Where a robot's arm leaves its washed-down body, a ring on the reducer's nose has to carry the seals. Distances run from the output flange's face into the drive, in mm.

- The output, 63 across, turns inside the ring.
- A lip seal 63 x 80 x 8 has its front at 4.
- The reducer's fixed nose is 80 across from 20 to 29, where a 100 mm shoulder begins.
- A sleeve of 96 bore surrounds the ring from 6 to 25. An 88 x 5 O-ring must seal in it. The sleeve's bore flares to 99 at its rear end, which is 103 across outside; the ring pushes the sleeve home by that end.
- The ring is fitted once and must stay tight and sealed on the nose without screws.
- Water under IP67 conditions; 900 a year.

All the neighbours are round and share one axis, so this is a turned ring, in 6061 aluminium, anodised against the wash water.

It is bored 0.09 mm under the 80 mm nose and pressed on, which holds and seals it without screws. In front, an 80 mm bore 8 mm deep takes the lip seal. Between the two a step of 72 mm bore stops the seal and still clears the turning output by 4.5 mm all round.

The O-ring's groove is 88 mm across at its floor. In the 96 mm sleeve that leaves 4 mm for a 5 mm cord, a squeeze of 20 %. The groove is 6.6 mm wide, so the squeezed cord has room to spread, and 4 mm of metal remains between its floor and the lip seal.

The outside is 95.9 mm, a sliding fit in the sleeve. A 102 mm shoulder behind it catches the sleeve's rear end outside the flare.

The model, in build123d:

```python
"""Seal carrier. z runs into the drive, and the output flange's face is at z = 37."""

from build123d import *

EDGE = 0.5
PRESS = {6: 0.02, 10: 0.02, 12: 0.02, 22: 0.03, 80: 0.09}  # interference, by diameter
RING_GROOVE = {1.5: 2, 2: 2.65, 5: 6.6}  # width, by the O-ring's cord
NOSE_Z, NOSE_D, NOSE_BORE, NOSE_RING, NOSE_RING_Z, NOSE_SHOULDER_D = (41, 66), 95.9, 80, (88, 5), 48, 102
SEAT_Z = (43, 62)
LIP_W = 8


def half_section(outside, inside=(), edge=EDGE):
    """Half of a round piece's section, from steps (diameter, from z, to z), with its outer corners chamfered."""
    with BuildSketch() as section:
        for steps, mode in ((outside, Mode.ADD), (inside, Mode.SUBTRACT)):
            for d, z0, z1 in steps:
                with Locations((0, z0)):
                    Rectangle(d / 2, z1 - z0, align=Align.MIN, mode=mode)
        face = section.face()
        corners = [v for v in face.vertices() if v.X > 0
                   and sum(face.is_inside((v.X + a, v.Y + b)) for a in (-0.005, 0.005) for b in (-0.005, 0.005)) == 1
                   and all(e.length > 2.1 * edge for e in face.edges() if e.distance_to(v) < 1e-6)]
        if edge and corners:
            chamfer(corners, edge)
    return Plane.XZ * section.sketch


def round_piece(outside, inside=(), edge=EDGE):
    with BuildPart() as piece:
        revolve(half_section(outside, inside, edge), Axis.Z)
    return piece.part


def gland_steps(d, z0, z1, ring, at):
    """A spigot with an O-ring's groove whose middle is at the given height."""
    half = RING_GROOVE[ring[1]] / 2
    return [(d, z0, at - half), (ring[0], at - half, at + half), (d, at + half, z1)]


z0, z1 = NOSE_Z

result = round_piece([*gland_steps(NOSE_D, z0, z1, NOSE_RING, NOSE_RING_Z), (NOSE_SHOULDER_D, SEAT_Z[1], z1)],
                   [(NOSE_BORE, z0, z0 + LIP_W), (NOSE_BORE - 8, z0, z1), (NOSE_BORE - PRESS[NOSE_BORE], z1 - 10, z1)])
```
